A servo motor bolts to its machine by this piece, which also carries the front bearing. All positions are behind the mounting face. The face is 180 mm square, with four M12 screws at the corners on a 200 circle and a pilot of 114.3 (0/-0.025) standing 3.2 forward. The 45 x 85 x 19 bearing lies from 11 to 30 mm and brings 2.5 kN sideways and up to 610 N along the axis. A round cover, 109.5 across with its rim's back at 7 mm, presses on the bearing's outer ring from the front with four M5 screws on a 96 circle. The motor frame begins at 20 mm, with a 158 bore for a spigot with a 1.5 mm O-ring cord and four M8 threads on a 186 circle, 30 degrees off the middle lines. Coil ends start at 25 mm outside a radius of 48, their lips at 23.4 between radii of 71 and 73, and the rotor at 34.6. Peak torque is 71.1 N m; 6,000 a year.

At 6,000 a year a die pays, and A380 fills thin walls, so the flange is cored out from behind to walls of about 4 mm. Metal stays at the rim, round each screw and in eight ribs between hub and spigot. The fits are turned afterwards.

The bearing seat is 85.02 mm and ends at a shoulder with a 78 mm bore, which takes the load toward the rear. The hub wall is 5 mm. It stops at 33 mm, 1.6 mm short of the rotor, and stays inside the coil ends.

The cover's recess is 110.6 mm wide with its floor at 7.3 mm. That leaves 0.3 mm behind the cover's rim, so its screws clamp the bearing and not the rim. M8 heads sink into counterbores 9 mm deep, below the mounting face. The spigot is 157.93 mm, with a groove that squeezes the cord to 1.1 mm.

The model, in build123d:

```python
"""Front bracket."""

import math
from build123d import *

SEAT_PLAY = 0.02  # bearing seats, H7
SPIGOT_PLAY = 0.07
LEAD = 0.5  # lead-in chamfers
EDGE_BREAK = 0.4  # on the brackets' cut edges that a hand meets
STOCK = 0.5  # on the machined faces of die castings
DRAFT = 1.5
CORE_DRAFT = 3
PITCH = {2: 0.4, 2.5: 0.45, 3: 0.5, 4: 0.7, 5: 0.8, 6: 1, 8: 1.25, 12: 1.75}
CLEAR = {2: 2.2, 2.5: 2.9, 3: 3.4, 4: 4.5, 5: 5.5, 8: 9}
CORD_GROOVE_W = 2
FLANGE, FLANGE_T, FLANGE_CORNERS, FLANGE_BLEND = 180, 18, 230, 15
MOUNT_CIRCLE, MOUNT_HOLE = 200, 13.5
PILOT_D, PILOT_H = 114.29, 3.2
RELIEF_IN, RELIEF_OUT, RELIEF_DEEP = 127, 158, 0.5
TIE_CIRCLE, TIE_ANGLE = 186, 30  # the four M8 at each end of the frame
TIE_SINK_D = 14.5
TIE_SINK_H = 9
SPIGOT_L, SPIGOT_WALL = 5, 4
SPIGOT_GLAND = 1.1  # from the O-ring groove's floor to the frame's register, which the shrunk-in stator widens
FRONT_WALL, HUB_WALL, RIB_T, RIBS = 4, 5, 3.5, 8
FRONT_BOSS_D, FRONT_BOSS_AT, FRONT_RIB_AT = 10, 25, 17
FLANGE_RIM, MOUNT_BOSS_D, TIE_BOSS_D = 4.5, 22, 18  # the flange is cored out from behind
FRAME_AT = 20
FRONT_REGISTER = 158
FRONT_BEARING = (45, 85, 19, 57.6)  # 6209
FRONT_BEARING_AT = 11
COLLAR_AT = FRONT_BEARING_AT + FRONT_BEARING[2]  # the shaft's collar and the bracket's shoulder, behind the front bearing
HUB_END_AT, ABUTMENT_BORE = COLLAR_AT + 3, 78
COVER_AT = -2
COVER_T = 9
COVER_RECESS_D = 110.6
RECESS_AT = COVER_AT + COVER_T + 0.3  # the cover stays off it, and so clamps the outer ring on the bracket's shoulder
COVER_SCREW_CIRCLE = 96
RETAINER_THREAD = 13.5
BRACKET_BARREL_D, BRACKET_ARM_W, BRACKET_BLEND = 170, 110, 2


def polar(r, angle):
    return (r * math.cos(math.radians(angle)), r * math.sin(math.radians(angle)))


def circle_of(d, count, start):
    return [polar(d / 2, start + 360 * k / count) for k in range(count)]


def spun(point, angle):
    return polar(math.hypot(*point), math.degrees(math.atan2(point[1], point[0])) + angle)


def lean(length, angle):
    return length * math.tan(math.radians(angle))


MOUNT_HOLES = circle_of(MOUNT_CIRCLE, 4, 45)
TIE_HOLES = circle_of(TIE_CIRCLE, 4, TIE_ANGLE)
COVER_HOLES = circle_of(COVER_SCREW_CIRCLE, 4, 45)


def section(points, rounds=()):
    """A half section of (radius, z) corners, to be revolved about z; rounds: (corner, radius)."""
    with BuildSketch(Plane.XZ) as half:
        with BuildLine():
            Polyline(*points, close=True)
        make_face()
        for corner, radius in rounds:
            fillet(half.vertices().sort_by_distance((*corner, 0))[0], radius)
    return half.sketch


def drill_depth(d, thread):
    """Depth of the full tap drill under a blind thread."""
    return thread + 1.5 * PITCH[d] + 0.1


def tap_drill(d):
    return round(d - PITCH[d] + 0.001, 2 if d < 3 else 1)


def tapped(d, thread):
    """A blind tapped hole that goes down from z = 0."""
    core, deep = tap_drill(d) / 2, drill_depth(d, thread)
    with BuildPart() as hole:
        revolve(section([(0, 0), (d / 2, 0), (d / 2, -thread), (core, -thread), (core, -deep), (0, -deep - lean(core, 31))]), Axis.Z)
    return hole.part


def spigot_line(bore, face, way):
    """A bracket's spigot with its O-ring groove, from the joint face to its end."""
    r, floor, land = (bore - SPIGOT_PLAY) / 2, bore / 2 - SPIGOT_GLAND, (SPIGOT_L - CORD_GROOVE_W) / 2
    steps = [(r, 0), (r, land), (floor, land), (floor, SPIGOT_L - land), (r, SPIGOT_L - land), (r, SPIGOT_L - LEAD), (r - LEAD, SPIGOT_L)]
    return [(x, face + way * z) for x, z in steps]


def cross(across):
    """The brackets' outline where they meet the frame."""
    with BuildSketch() as outline:
        Circle(BRACKET_BARREL_D / 2)
        Rectangle(BRACKET_ARM_W, across)
        Rectangle(across, BRACKET_ARM_W)
        fillet(outline.vertices(), BRACKET_BLEND)
    return outline.sketch


def flange_outline():
    with BuildSketch() as outline:
        Rectangle(FLANGE, FLANGE)
        Circle(FLANGE_CORNERS / 2, mode=Mode.INTERSECT)
        fillet(outline.vertices(), FLANGE_BLEND)
    return outline.sketch


def faces_at(part, z):
    """The flat faces at that height, the widest last."""
    return part.faces().filter_by(Plane.XY).filter_by_position(Axis.Z, z - 0.01, z + 0.01).sort_by(lambda face: face.outer_wire().length)


def flange_pockets():
    """Behind the flange, between its rim, the spigot and the bosses of the holes."""
    (tie_x, tie_y), (corner, _), rim, deep = TIE_HOLES[0], MOUNT_HOLES[0], FLANGE / 2 - FLANGE_RIM, FRONT_REGISTER / 2 - 20
    below, above = (spun((deep, side * RIB_T * 0.7), TIE_ANGLE) for side in (-1, 1))
    with BuildSketch() as quarter:
        Polygon((deep, RIB_T / 2), (rim, RIB_T / 2), (rim, tie_y), (tie_x, tie_y - 2), below, align=None)
        Polygon((RIB_T / 2, deep), above, (tie_x - 3, tie_y + 0.5), (corner - 2.5, corner - 1), (corner, corner), (corner, rim), (RIB_T / 2, rim), align=None)
        Polygon((tie_x + 2, tie_y), (rim, tie_y), (rim, corner), (corner + 2.5, corner), align=None)
        Circle(FRONT_REGISTER / 2 + 0.9, mode=Mode.SUBTRACT)
        with Locations(TIE_HOLES[0]):
            Circle(TIE_BOSS_D / 2, mode=Mode.SUBTRACT)
        with Locations(MOUNT_HOLES[0]):
            Circle(MOUNT_BOSS_D / 2, mode=Mode.SUBTRACT)
        fillet(quarter.vertices(), 1.5)
    with BuildSketch() as pockets:
        with PolarLocations(0, 4):
            add(quarter.sketch)
    return pockets.sketch


def front_bracket_casting():
    bore, hub, ring = FRONT_BEARING[1] / 2 - STOCK, FRONT_BEARING[1] / 2 + HUB_WALL, FRONT_REGISTER / 2 - SPIGOT_WALL
    recess, back, rim, end = COVER_RECESS_D / 2 - STOCK, FRAME_AT + STOCK, FRAME_AT + SPIGOT_L + STOCK, HUB_END_AT + STOCK
    step, floor = RECESS_AT + FRONT_WALL, RELIEF_DEEP + FRONT_WALL
    with BuildPart() as pockets:
        extrude(Plane.XY.offset(back) * flange_pockets(), floor - back, taper=CORE_DRAFT)
        fillet(pockets.edges().group_by(Axis.Z)[0], 0.6)
    with BuildPart() as casting:
        extrude(Plane.XY.offset(-STOCK) * flange_outline(), FRAME_AT + 2 * STOCK, taper=DRAFT)
        with BuildSketch(Plane.XY.offset(back)):  # the corners stand back from the frame's joint face
            Rectangle(FLANGE + 10, FLANGE + 10)
            add(cross(FLANGE + 20), mode=Mode.SUBTRACT)
        extrude(amount=FLANGE_T - back, taper=15, mode=Mode.SUBTRACT)
        revolve(section([(0, -PILOT_H - STOCK), (PILOT_D / 2 + STOCK, -PILOT_H - STOCK), (PILOT_D / 2 + STOCK + 0.2, -STOCK), (FRONT_REGISTER / 2 + STOCK + 0.2, -STOCK), (FRONT_REGISTER / 2 + STOCK + 0.2, back), (FRONT_REGISTER / 2 + STOCK, rim), (hub + 1, rim), (hub, end), (0, end)]), Axis.Z)
        room = [(hub, end), (hub + lean(end - step, CORE_DRAFT), step), (recess + 4, step), (recess + 7, floor), (ring - lean(rim - floor, CORE_DRAFT), floor), (ring, rim), (ring, end)]
        revolve(section(room, [(corner, 2) for corner in room[1:5]]), Axis.Z, mode=Mode.SUBTRACT)
        with BuildSketch(Plane.XY.offset(floor - 1)):
            with PolarLocations((hub + ring) / 2, RIBS):
                Rectangle(ring - hub + 3, RIB_T + 1)
        extrude(amount=FRONT_RIB_AT - floor + 1, taper=CORE_DRAFT)
        with BuildSketch(Plane.XY.offset(step - 1)):
            with Locations(*COVER_HOLES):
                Circle(FRONT_BOSS_D / 2 + lean(FRONT_BOSS_AT - step, CORE_DRAFT))
        extrude(amount=FRONT_BOSS_AT - step + 1, taper=CORE_DRAFT)
        revolve(section([(0, -PILOT_H - STOCK), (recess, -PILOT_H - STOCK), (recess - 0.4, RECESS_AT - STOCK), (bore, RECESS_AT - STOCK), (bore - 0.6, COLLAR_AT - STOCK),
                         (ABUTMENT_BORE / 2 - STOCK, COLLAR_AT - STOCK), (ABUTMENT_BORE / 2 - STOCK - 0.2, end), (0, end)]), Axis.Z, mode=Mode.SUBTRACT)
        revolve(section([(RELIEF_IN / 2 - 0.3, -STOCK), (RELIEF_OUT / 2 + 0.3, -STOCK), (RELIEF_OUT / 2 - 0.3, RELIEF_DEEP), (RELIEF_IN / 2 + 0.3, RELIEF_DEEP)]), Axis.Z, mode=Mode.SUBTRACT)
        add(pockets.part, mode=Mode.SUBTRACT)
    return casting.part


FRONT_SEAT_R = (FRONT_BEARING[1] + SEAT_PLAY) / 2
FRONT_FACE = [(FLANGE_CORNERS / 2 + 1, 0), (PILOT_D / 2, 0), (PILOT_D / 2, LEAD - PILOT_H), (PILOT_D / 2 - LEAD, -PILOT_H)]
FRONT_BORE = [(COVER_RECESS_D / 2 + 0.3, -PILOT_H), (COVER_RECESS_D / 2, 0.3 - PILOT_H), (COVER_RECESS_D / 2, RECESS_AT), (FRONT_SEAT_R + LEAD, RECESS_AT), (FRONT_SEAT_R, RECESS_AT + LEAD), (FRONT_SEAT_R, COLLAR_AT), (ABUTMENT_BORE / 2, COLLAR_AT), (ABUTMENT_BORE / 2, HUB_END_AT)]
FRONT_BACK = [(FLANGE_CORNERS / 2 + 1, FRAME_AT), *spigot_line(FRONT_REGISTER, FRAME_AT, 1), (65, FRAME_AT + SPIGOT_L), (65, HUB_END_AT)]

with BuildPart() as bracket:
    add(front_bracket_casting())
    revolve(section(FRONT_FACE + FRONT_BORE + FRONT_BACK[::-1]), Axis.Z, mode=Mode.INTERSECT)
    with Locations(*MOUNT_HOLES):
        Hole(MOUNT_HOLE / 2)
    with Locations(*[Location((x, y, RECESS_AT), (180, 0, 0)) for x, y in COVER_HOLES]):
        add(tapped(5, RETAINER_THREAD), mode=Mode.SUBTRACT)
    with Locations(*[Location((x, y, 0), (180, 0, 0)) for x, y in TIE_HOLES]):
        CounterBoreHole(CLEAR[8] / 2, TIE_SINK_D / 2, TIE_SINK_H)
    face = faces_at(bracket, 0)[-1]
    mouths = face.inner_wires().sort_by(SortBy.LENGTH)[:len(MOUNT_HOLES + TIE_HOLES)]
    chamfer(face.outer_wire().edges() + mouths.edges(), EDGE_BREAK)

result = bracket.part
```
